- Holds the top of a landing leg under the deck of a spraying drone, and keeps the leg from turning.
- Datum: the leg's axis, which runs fore and aft.
- Leg: aluminium tube, 20 mm outside, 1.5 mm wall, with a 4.1 mm hole straight across it, level, at the socket's middle. The tube ends 13 mm to one side of the hole, and is straight for 31 mm to the other.
- Deck: a flat 3 mm plate, its underside 19 mm above the axis. It may be drilled, and can be reached from above.
- A battery pack's side stands 19 mm inboard of the axis; outboard is open, but for the canopy's skirt, which hangs 7 mm below the deck's underside and comes as near as 17 mm to the axis.
- Load: in a hard landing the foot pushes up with 177 N, 167 mm outboard of the axis. In flight about 58 N hangs from the leg, 82 mm outboard.
- Dealers replace bent legs with hand keys.
- Quantity: 800 a year.

The landing load twists the leg in its socket with 177 x 0.167 = 30 N m. Friction alone is a poor guard against that, so the socket grips the tube and also keys it.

It is a 32 x 26 x 38 mm block with a 20.1 mm bore and a 3 mm slit below. Two M4 screws across the slit pinch the leg. A third goes through the leg's own hole and fixes its angle. If it held alone, it would see 30 / 0.02 = 1.5 kN at each wall. All three go in from outboard, where a key can reach.

The same moment tips the block about its outboard edge and pulls its inboard side off the deck. So two of the three deck screws sit inboard, 28 mm from that edge, and take 177 x (167 - 16) / 28 / 2 = 480 N each. Their M4 threads are 8.5 mm deep.

The profile is constant along the bore, so it is milled from 6061 bar, then bored, slit and drilled. The inboard face stays 3 mm clear of the pack.

The part in CadQuery (millimetres):

```python
"""Leg socket. A slit clamp: two screws pinch the leg, and a third goes through it and sets its lean."""

import math
import cadquery as cq

ARM_Z = 400
PITCH = {3: 0.5, 4: 0.7, 5: 0.8, 8: 1.25}
CLEAR = {3: 3.4, 4: 4.5, 5: 5.5}
LEAD_IN = 0.5
LOWER_T = 3
CLAMP_DOWN = 26
DECK_Z = ARM_Z - CLAMP_DOWN
KEY_SPOT_D = 8
LEG_D = 20
LEG_TOP_Z = 352
SOCKET_L = 26
SOCKET_W = 32
SOCKET_BELOW = 19
SOCKET_PLAY = 0.1
SOCKET_TAP = 8.5
SOCKET_SLIT, SOCKET_SINK, SOCKET_PINCH = 3, 2, [(y, -14.5) for y in (-8, 8)]
SOCKET_SCREWS = [(-12, -9), (-12, 9), (12, 0)]
SOCKET_H = DECK_Z - LOWER_T - LEG_TOP_Z


def point(d):
    """Length of the point of a 118 degree drill."""
    return d / 2 / math.tan(math.radians(59))


def tapped(d, depth):
    """A blind thread, drilled three pitches deeper."""
    core, deep = d - PITCH[d], depth + 3 * PITCH[d]
    return (
        cq.Workplane("XZ")
        .polyline([(0, 0), (d / 2, 0), (d / 2, -depth), (core / 2, -depth), (core / 2, -deep), (0, -deep - point(core))])
        .close()
        .revolve(360, (0, 0), (0, 1))
    )


half = SOCKET_W / 2
socket = (
    cq.Workplane("XY", origin=(0, 0, -SOCKET_BELOW))
    .box(SOCKET_W, SOCKET_L, SOCKET_BELOW + SOCKET_H, centered=(True, True, False))
    .faces("<Y")
    .workplane(origin=(0, 0, 0))
    .hole(LEG_D + SOCKET_PLAY)
    .edges("%CIRCLE")
    .chamfer(LEAD_IN)
    .edges("|Y and <Z")
    .fillet(1)
)

slit = cq.Workplane("XY", origin=(0, 0, -SOCKET_BELOW)).box(
    SOCKET_SLIT, SOCKET_L, SOCKET_BELOW, centered=(True, True, False)
)
socket = socket.cut(slit)

screw_hole = tapped(4, SOCKET_TAP)
for x, y in SOCKET_SCREWS:
    socket = socket.cut(screw_hole.translate((x, y, SOCKET_H)))

cross = cq.Workplane("YZ").pushPoints([(0, 0), *SOCKET_PINCH])
socket = socket.cut(cross.circle(CLEAR[4] / 2).extrude(half))
socket = socket.cut(cross.circle(4 / 2).extrude(-half))

key_spot = cq.Workplane("YZ", origin=(half, 0, 0)).circle(KEY_SPOT_D / 2).extrude(-SOCKET_SINK)
socket = socket.cut(key_spot)

result = socket
```
